- Carries one wheel of a servo's gear train and drives the next. Datum: upper face of the lower of two bushes.
- Bushes: 2.0 mm bore, each 2.6 mm long; their facing ends are 6.5 mm apart and take the thrust.
- Driven wheel: 49 teeth, module 0.3, 25 degrees, profile shift -0.66, centres 8.8 mm, from 2.4 to 6.4 mm above the datum. Ratio 4.9.
- The driving wheel's hub, 1.9 mm thick, is fitted from below and lies from 0.1 to 2.0 mm. Its hole can be cut to suit.
- Stall: 0.55 N m, with 375 N at the teeth, and 86 N at the driving wheel's teeth, 5.7 mm below the datum. Unloaded 1,640 rpm. Greased.
- Make 1,500 a year.

A ratio of 4.9 gives ten teeth. Shifted outward by half a module they stand 3.84 mm across, over a root of 2.55 mm. A bore for a 2 mm arbor would leave 0.27 mm of wall, so pinion and arbor are one solid piece.

- The arbor is 1.98 mm. The upper bush takes at most (375 x 5.7 + 86 x 4.4) / 9.1 = 276 N, which bends the arbor at the pinion's face to 276 x 1.4 / 0.76 = 510 MPa.
- The toothed body is 6.3 mm long, for 0.1 mm of end play at each bush.
- The lower 1.9 mm of the teeth is turned down to 3.4 mm. The wheel is pressed on them up to the step, so torque passes by form.

It is turned and hobbed in 16MnCr5, case-hardened for the tooth flanks, and ground on the arbor.

The model, in CadQuery:

```python
"""Second pinion. Solid, and cut on its own arbor. z = 0 is the lower end of the teeth, 0.1 mm above the brief's datum."""

import math
import cadquery as cq

CEILING = 36.7
TOWER_TOP = 29.6
POST_BORE = 2
SHAFT_PLAY = 0.02
SHAFT_CHAMFER = 0.2
ARBOR_D = POST_BORE - SHAFT_PLAY
POST_BUSH_L = 2.3  # the length under the flange
BUSH_FLANGE = 0.3
END_PLAY = 0.1  # at each thrust face
ARBOR_L = BUSH_FLANGE + POST_BUSH_L
PRESSURE_ANGLE = 25
PINION_SHIFT = 0.5
TOPPING = 0.1
SLOW_BACKLASH = 0.01
MODULE = 0.3
PINION_TEETH = 10
PINION_OUTSIDE = round(MODULE * (PINION_TEETH + 2 + 2 * (PINION_SHIFT - TOPPING)), 2)
SECOND_STUB_D = 3.4  # the pinion's teeth, turned down where its wheel sits
CROWN = 1.9
GEAR_CHAMFER = 0.1
SECOND_Z = TOWER_TOP + BUSH_FLANGE + END_PLAY
GEAR_TOP = CEILING - BUSH_FLANGE - END_PLAY
SECOND_PINION_L = GEAR_TOP - SECOND_Z
BEYOND = 0.02  # how far the outline of teeth stands beyond their turned blank


def involute(angle):
    return math.tan(angle) - angle


def root_d(module, teeth, shift):
    return module * (teeth - 2.5 + 2 * shift)


def gear_outline(module, teeth, shift, outside, backlash):
    """Involute teeth, one of them on +x."""
    alpha = math.radians(PRESSURE_ANGLE)
    base = module * teeth / 2 * math.cos(alpha)
    root, tip = root_d(module, teeth, shift) / 2, outside / 2
    thickness = module * (math.pi / 2 + 2 * shift * math.tan(alpha)) - backlash

    def half_angle(r):
        return thickness / (module * teeth) + involute(alpha) - involute(math.acos(min(base / r, 1)))

    def polar(r, angle):
        return r * math.cos(angle), r * math.sin(angle)

    # under the base circle the flank runs straight to the root
    flank, pitch = [base + (tip - base) * (k / 5) ** 1.5 for k in range(6)], 2 * math.pi / teeth
    outline = cq.Workplane("XY").moveTo(*polar(root, -half_angle(root)))
    for middle in (k * pitch for k in range(teeth)):
        rise = [polar(r, middle - half_angle(r)) for r in flank]
        fall = [polar(r, middle + half_angle(r)) for r in reversed(flank)]
        after, onward = (polar(root, middle + a) for a in (half_angle(root), pitch - half_angle(root)))
        outline = (
            outline.lineTo(*rise[0])
            .spline(rise[1:], includeCurrent=True)
            .threePointArc(polar(tip, middle), fall[0])
            .spline(fall[1:], includeCurrent=True)
            .lineTo(*after)
            .threePointArc(polar(root, middle + pitch / 2), onward)
        )
    return outline.close()


def turned(profile):
    """A solid of revolution about z, from its half section as (radius, z) points."""
    return cq.Workplane("XZ").polyline(profile).close().revolve(360, (0, 0, 0), (0, 1, 0))


def pinion(length, stub_d, stub_l):
    """The teeth of its lower end are turned down, and a wheel is pressed on them up to the step."""
    r, stub_r, c = PINION_OUTSIDE / 2, stub_d / 2, GEAR_CHAMFER
    blank = turned([(0, 0), (stub_r - c, 0), (stub_r, c), (stub_r, stub_l), (r, stub_l), (r, length - c), (r - c, length), (0, length)])
    teeth = gear_outline(MODULE, PINION_TEETH, PINION_SHIFT, PINION_OUTSIDE + BEYOND, SLOW_BACKLASH).extrude(length)
    return teeth.intersect(blank)


arbor = (
    cq.Workplane("XY", origin=(0, 0, -ARBOR_L))
    .circle(ARBOR_D / 2)
    .extrude(SECOND_PINION_L + 2 * ARBOR_L)
    .edges("%CIRCLE")
    .chamfer(SHAFT_CHAMFER)
)

result = arbor.union(pinion(SECOND_PINION_L, SECOND_STUB_D, CROWN))
```
